One shaft closes and opens all three poles of a circuit breaker together, swinging 42° in about 30 ms. It turns in 20 mm bushes in two side plates, whose outer faces are 336 mm apart, and in two open 6 mm wide saddles centred 33 mm each side of the middle. Three cranks of 30 mm radius, at the middle and 88.9 mm to either side, each push a pole with about 1 kN. A driving crank 12.5 mm left of the middle brings in an estimated 60 Nm, still to be tested. Further cranks for springs and interlocks sit between and outside these; all are 10 mm thick with 20 mm bores and must never shift on the shaft. The contacts have 2.7 mm of wipe, which the outer poles must not lose through twist. Yearly need: 2,000.

All poles must move as one, so stiffness matters more than strength. If the whole 60 Nm went from the driving crank to the farthest pole crank, 101 mm away, a 19.95 mm shaft would twist 60,000 × 101 / (81,000 × 15,550) = 0.0048 rad. That is 0.14 mm at a 30 mm crank, little against 2.7 mm of wipe.

Bending is low too. An outer pole's 1 kN acts between saddle and bush, 56 and 77 mm from them, and gives 32 Nm / 780 mm³ = 41 MPa.

The shaft is plain bright bar, faced to 336 mm and ground centreless over its whole length. With no steps, every crank slides on from an end to its place in the jig, and bushes and saddles run on the same ground surface. The cranks are welded on, as keys or pins could work loose under the shocks, and S355 welds well. Welding pulls the shaft, so it is straightened afterwards and then zinc-plated.

CAD program (CadQuery, mm):

```python
"""Jack shaft."""

import cadquery as cq

PLAY = 0.05
SHEET = 3
FRAME_IN = 165
FRAME_OUT = FRAME_IN + SHEET
JACK_D = 20
LEAD = 0.8

result = (
    cq.Workplane("XY", origin=(0, 0, -FRAME_OUT))
    .circle((JACK_D - PLAY) / 2)
    .extrude(2 * FRAME_OUT)
    .faces("<Z or >Z")
    .edges()
    .chamfer(LEAD)
)
```
